Please draw the outline and holes of a quadcopter's main circuit board, which also ties its four arms together. The origin is the rotor centre, with the camera toward −y.

Two shells clamp the board in a 0.8 mm gap, and its edge shows between them. Their rims follow 4.5 mm radii round the motor axes at (±16, ±16) and four hollow sides of 16.5 mm radius, 21.8 mm apart at the waist. The 6.0 mm motors pass through the board, but the shells alone locate them. Screws of 1.2 mm pass at (±10.75, ±10.75).

Two pin sockets of 1.27 mm pitch stand on the board, their rows along x, with their tails soldered through it: four pins centred on (3.8, 6.3) and two on (5.2, −6.5). The cell's two AWG 26 leads come up through the board at (−6.9, ±5.5) and are soldered on top.

At the front, a 10 mm wide tongue of the upper shell crosses the board's plane ahead of y = −9.8. A camera holder, 5.2 mm wide, reaches back from it to y = −8.15. In a fall each 1.4 g motor pulls at its shell seats with 14 N, none of which should reach the board. Quantity: 100,000 a year.

The board is both circuit and frame, so I use 0.8 mm FR4, etched and then routed to shape. It fills the gap between the shells, and its edge follows their rims so that the seam looks even.

The motor holes are 6.4 mm. That leaves 0.2 mm all round, so the shells can place the motors without the board pushing them aside, and a ring 1.3 mm wide remains out to the edge. The screw holes are 1.4 mm, free on the 1.2 mm thread.

The front cut-out has two steps. The wide one clears the tongue by 0.2 mm. The narrow one is 6.4 mm wide, 0.6 mm clear of the camera holder on each side, and 0.1 mm clear behind it. The side room is needed because the router leaves a 0.5 mm radius in each inner corner, which would otherwise meet the holder's square corners.

Eight plated holes take the pin sockets and the cell's leads, at the places you give; with the motor and screw holes alone, neither could be soldered in. Six are 0.7 mm, for the sockets' pins. At 1.27 mm pitch that leaves 0.57 mm of board between neighbours, enough for a 0.15 mm ring of copper round each and 0.27 mm between the rings. Two are 0.8 mm, for the stripped ends of the leads, which are about 0.5 mm across. These are finished sizes, after plating.

The model, in FreeCAD:

```python
"""Flight board. Circuit and frame in one: its edge follows the shells' seam."""

import math
import FreeCAD as App
import Part
from FreeCAD import Vector

ARM = 16  # half the rotor square
REACH = ARM * math.sqrt(2)  # centre to rotor
WAIST, SIDE_R = 10.9, 16.5  # half width at the middle of a side; radius of the hollow sides
POD_R, NECK_R = 4.5, 0.8  # pods at the seam, and their blend into the arms
BOARD_T = 0.8
WALL = 0.9
PLAY, GAP = 0.05, 0.1  # on each side of a motor in its seats, and of the camera in its cradle
STACK = 0.2  # play where the sizes of two pieces add up
ROTORS = {"front left": (-45, -1, -10), "front right": (-135, 1, -51), "rear right": (135, -1, -11), "rear left": (45, 1, 47)}
SCREW_AT = 15.2  # from the centre, along the arm
CLEAR_D = 1.4
BROW_Y = -11.3
TONGUE_W, TONGUE_Y = 10, -9.8  # here the upper shell comes down past the board
HOLDER_W, HOLDER_L = 5.2, 2.2
HOLDER_Y = BROW_Y + WALL + PLAY
MOTOR_D = 6
RING_D = MOTOR_D + 2 * STACK  # the motors pass freely through the board; only the shells locate them
CELL_PAD_X, CELL_PAD_Y = -6.9, 5.5  # the cell's leads, one on each side
PLUG_PITCH = 1.27
PLUGS = {"Link": ((3.8, 6.3), 4), "Ground": ((5.2, -6.5), 2)}  # middle and pins of the two pin sockets
PLUG_HOLE, CELL_HOLE = 0.7, 0.8  # plated holes for the sockets' pins and the cell's stripped leads, finished sizes


def turned(angle, x):
    """A place at x on an axis turned about z."""
    turn = App.Rotation(Vector(0, 0, 1), angle)
    return App.Placement(turn.multVec(Vector(x, 0, 0)), turn)


def on_arms(distance):
    """A place on each arm, with its x pointing inward."""
    return [turned(way + 180, -distance) for way, _, _ in ROTORS.values()]


def on_sides():
    """The centre of each hollow side, with its x pointing away from the body."""
    return [turned(way, WAIST + SIDE_R) for way in (0, 90, 180, 270)]


def plug_pins(name):
    """Where the pins of a row stand."""
    (x, y), pins = PLUGS[name]
    return [(x + (k - (pins - 1) / 2) * PLUG_PITCH, y) for k in range(pins)]


def discs(radius, places):
    """A disc as thick as the board at each place."""
    return [Part.makeCylinder(radius, BOARD_T).transformed(place.toMatrix()) for place in places]


def notch(width, top):
    """A cutter for the front edge, from top towards the front."""
    return Part.makeBox(width, 4, BOARD_T, Vector(-width / 2, top - 4, 0))


def upright_edges(shape):
    """The corners of the outline."""
    return [e for e in shape.Edges if e.BoundBox.ZLength > BOARD_T / 2]


board = Part.makeCylinder(REACH, BOARD_T)
board = board.cut(discs(SIDE_R, on_sides()))
board = board.multiFuse(discs(POD_R, on_arms(REACH))).removeSplitter()
board = board.cut([
    notch(TONGUE_W + 2 * STACK, TONGUE_Y + STACK),
    notch(HOLDER_W + 1.2, HOLDER_Y + HOLDER_L + GAP),
]).removeSplitter()
board = board.makeFillet(NECK_R, [e for e in upright_edges(board) if abs(e.CenterOfMass.x) > TONGUE_W])
board = board.makeFillet(0.5, [
    e for e in upright_edges(board)
    if abs(e.CenterOfMass.x) < TONGUE_W and TONGUE_Y < e.CenterOfMass.y < 0
])  # the router's radius

holes = discs(RING_D / 2, on_arms(REACH))
holes += discs(CLEAR_D / 2, on_arms(SCREW_AT))
holes += [Part.makeCylinder(PLUG_HOLE / 2, BOARD_T, Vector(x, y, 0)) for name in PLUGS for x, y in plug_pins(name)]
holes += [Part.makeCylinder(CELL_HOLE / 2, BOARD_T, Vector(CELL_PAD_X, y, 0)) for y in (CELL_PAD_Y, -CELL_PAD_Y)]
board = board.cut(holes)

result = board
Part.show(result)
```
